Please design the piece that clamps three cables into a small grooved block on the side of a moving carriage. Measured from the middle of the block's flat top, the cables lie across it at -13, 0 and 12 mm; their diameters are 4, 3 and 6. Each stands 0.3 proud, and that is the squeeze we want on all three. The block is 48 long and 8 wide, and has M3 threads at ±5.5. Screws of a cable chain begin 3.8 above its top, so heads included you have that much height.

The cables flex outside the clamp at up to 1 m/s, so no sharp edge may bear on them. The air is clean, and people wipe the carriage with isopropanol. We need 600 a year.

When a flat piece is screwed down on the block, it squeezes each cable by exactly the 0.3 it stands proud, whatever the torque. So the strap has no bends.

At 34 long it covers the outermost cables, which end 15 from the middle, and at 8 wide it matches the block. The weak place is the overhang from a screw to the 4 mm cable, 7.5 mm. With 1.5 mm stainless, 20 N there lifts the strap 20 × 7.5³ / (3 × 193,000 × 2.25) = 0.006 mm, so the squeeze stays even. With low-headed M3 screws it keeps under the 3.8 limit.

It is laser-cut from 304, with 3.4 holes and corners rounded to 1.5. Tumbling then rounds the cut edges that bear on the jackets, and passivating leaves a surface that stands wiping.

CAD program (CadQuery, mm):

```python
"""Cable strap."""

import cadquery as cq

SADDLE_W = 8
STRAP_L = 34
STRAP_T = 1.5
STRAP_HOLE_D = 3.4
STRAP_HOLE_PITCH = 11

strap = (
    cq.Workplane("XY")
    .box(STRAP_L, SADDLE_W, STRAP_T, centered=(True, True, False))
    .edges("|Z")
    .fillet(STRAP_T)
)
strap = (
    strap.faces(">Z")
    .workplane(origin=(0, 0, STRAP_T))
    .rarray(STRAP_HOLE_PITCH, 1, 2, 1)
    .hole(STRAP_HOLE_D)
)

result = strap
```
